A wheeled robot's frame rail runs 81 mm above the plate that carries its rear castor, and this leg fills that gap. Two legs stand over each castor at 55 mm centres, four per robot, which makes 80 a year. An M8 screw comes down through the rail and another up through the plate, both on the leg's centreline. The castor swivels outside the pair, so when the laden robot tips back one leg is pressed with up to 2 kN and the other pulled with 1 kN. Each leg may take up 50 × 50 mm, in a base that sees some damp.

Length and squareness matter here, and strength hardly does. I saw the leg from 40 × 40 mm slotted aluminium profile, 81 mm long. It fits the 50 mm square and leaves 15 mm between neighbours.

The profile's core bore is 6.8 mm, the tapping size for M8, so each end only needs a tap run 24 mm deep. Nothing is welded or drilled.

Over roughly 900 mm² of section, 2 kN gives little more than 2 MPa. The 1 kN pull goes through the M8 screws at 1,000 / 36.6 = 27 MPa. The wide square ends sit flat on rail and plate, so the pair resists the castor's tilting as a couple and the screws aren't bent.

CAD program (FreeCAD, mm):

```python
"""Rear leg."""

import FreeCAD as App
import Part
from FreeCAD import Vector

BASE_Z = 152
NOSE_R = 120
TOP_T = 2
BASE_TOP = BASE_Z + NOSE_R
PROFILE, SLOT, LIP, SLOT_W, SLOT_DEEP, CORE = 40, 8.2, 4.5, 20, 12.2, 6.8
FRAME_TOP = BASE_TOP - TOP_T
FRAME_UNDER = FRAME_TOP - PROFILE
RAIL_Y = 205
CORE_TAP = 24
BRIDGE_T = 8
REAR_CASTOR = dict(x=-338, y=RAIL_Y, z=141, d=100, w=32, h=125, plate=(100, 85, 3), holes=(80, 60, 9), trail=38, hub=44, axle=10, race=64, race_h=10)

X_AXIS = Vector(1, 0, 0)


def bore(shape, d, low, high):
    return shape.cut(Part.makeCylinder(d / 2, high - low, Vector(low, 0, 0), X_AXIS))


def span(size, middle=0):
    return middle - size / 2, middle + size / 2


def profile_outline():
    half, side = PROFILE / 2, []
    floor, lip = half - SLOT_DEEP, half - LIP
    groove = [(SLOT / 2, half), (SLOT / 2, lip), (SLOT_W / 2, lip), (SLOT_W / 2, lip - 2.5), (floor - 3, floor)]
    for y, z in [(half - 2, half), *groove, *[(-y, z) for y, z in groove[::-1]], (2 - half, half)]:
        side.append(Vector(0, y, z))
    return [App.Rotation(X_AXIS, a).multVec(p) for a in (0, 90, 180, 270) for p in side]


def profile(length):
    """Along x, with a plain bore through its core."""
    points = profile_outline()
    face = Part.Face(Part.makePolygon(points + points[:1]))
    face.translate(Vector(-length / 2, 0, 0))
    return bore(face.extrude(Vector(length, 0, 0)), CORE, *span(length))


def leg_length(castor):
    return FRAME_UNDER - castor["z"] - BRIDGE_T


length = leg_length(REAR_CASTOR)

bar = profile(length)
for end in (-length / 2, length / 2):
    bar = bore(bar, 8, *span(2 * CORE_TAP, end))

result = bar
Part.show(result)
```
